- Carries the moving end of a large cable chain beside a gantry, on top of an upright post.
- Datum: top of the post, at its inner face; x outward, y along travel.
- Post: 20 mm thick, from y −100 to 88, with M6 threads along its middle at y −76, −6 and 64.
- Chain: 142 mm wide, centred on x 95. Its end bracket lies on the shelf, with two M5 × 12 screws from above at y 0, 71 mm apart, through its 5 mm floor. The chain runs off toward negative y, 2 mm above the shelf.
- Cables leave the chain toward positive y and turn down round the rear edge.
- Load: about 30 N from chain and cables, at 8 m/s².
- 40 a year.

A flat cantilever is all that this needs: 10 mm 6061 plate, cut by laser, with the holes drilled and tapped in a jig. The 30 N acts 85 mm out from the post's middle. That is 2.6 N·m on a section 188 mm wide, about 1 MPa, so strength doesn't set the thickness. The M5 threads do, with two diameters of thread in plain plate, of which the chain's screws fill about 7 mm.

The shelf is 172 mm wide, which takes it 6 mm past the chain's outer side. Lengthwise it matches the post, from y −100 to 88, so the chain has a floor under it where it leaves its bracket.

The three M6 screws into the post are countersunk and leave the top flat. The corners are rounded to 3 mm in plan. That doesn't help the cables, which bend down over the rear edge between them. Left sharp, its upper and lower edges could cut into their jackets, so both are rounded to 2 mm along their whole length. The rounding cutter follows the outline, so the radius goes all the way round, top and bottom. That leaves the shelf 18 of the post's 20 mm to sit on.

The model, in OpenSCAD:

```openscad
/* Chain shelf. Carries the moving end of the left chain.

The origin is on top of the post at its inner face, but outward is -x here: the brief's x 95 is x = -95.
*/

$fn = 96;
eps = 0.01;

RAIL_SPAN = 1514;
CLEARANCE = 6.6;  // M6, ISO 273 medium
FLAT_HEAD = 13.4;  // M6, ISO 10642
HEAD_SUNK = 0.2;
BASE_OUT = 45;
PLATE_OUT = 66;
WIDE_TRAY = 193;
WIDE_LANE = 116;
WIDE_HOLES = 71;
POST_T = 20;
POST_FRONT = -100;
POST_BACK = 88;
SHELF_SCREWS = [-76, -6, 64];
SHELF_T = 10;
SHELF_EDGE = 2;  // radius for the cables, which bend down over the rear edge
SHELF_CORNER = 3;
CHAIN_SCREW = 5;  // M5, tapped

TRAY_X = RAIL_SPAN / 2 + BASE_OUT;
PLATE_X = RAIL_SPAN / 2 + PLATE_OUT;
SHELF_W = TRAY_X + WIDE_TRAY - PLATE_X;
LANE_X = PLATE_X - TRAY_X - WIDE_LANE;  // middle of the chain

function arc(x, y, r, from, to, steps = $fn / 4) =
    [for (k = [0 : steps]) let (a = from + (to - from) * k / steps) [x + r * cos(a), y + r * sin(a)]];

// A round post with its rims rounded below and above.
module corner() {
    x = SHELF_CORNER - SHELF_EDGE;
    rotate_extrude()
        polygon(concat(
            [[0, 0]],
            arc(x, SHELF_EDGE, SHELF_EDGE, -90, 0),
            arc(x, SHELF_T - SHELF_EDGE, SHELF_EDGE, 0, 90),
            [[0, SHELF_T]]
        ));
}

module plate() {
    hull()
        for (x = [-SHELF_W + SHELF_CORNER, -SHELF_CORNER],
             y = [POST_FRONT + SHELF_CORNER, POST_BACK - SHELF_CORNER])
            translate([x, y, 0]) corner();
}

module through_hole(d) {
    translate([0, 0, -eps]) cylinder(h = SHELF_T + 2 * eps, d = d);
}

module countersunk_hole() {
    r = CLEARANCE / 2;
    mouth = FLAT_HEAD / 2 + HEAD_SUNK;
    through_hole(CLEARANCE);
    translate([0, 0, SHELF_T - (mouth - r)])
        cylinder(h = mouth - r + eps, r1 = r, r2 = mouth + eps);
}

difference() {
    plate();
    for (y = SHELF_SCREWS)
        translate([-POST_T / 2, y, 0]) countersunk_hole();
    for (side = [-1, 1])
        translate([LANE_X + side * WIDE_HOLES / 2, 0, 0]) through_hole(CHAIN_SCREW);
}
```
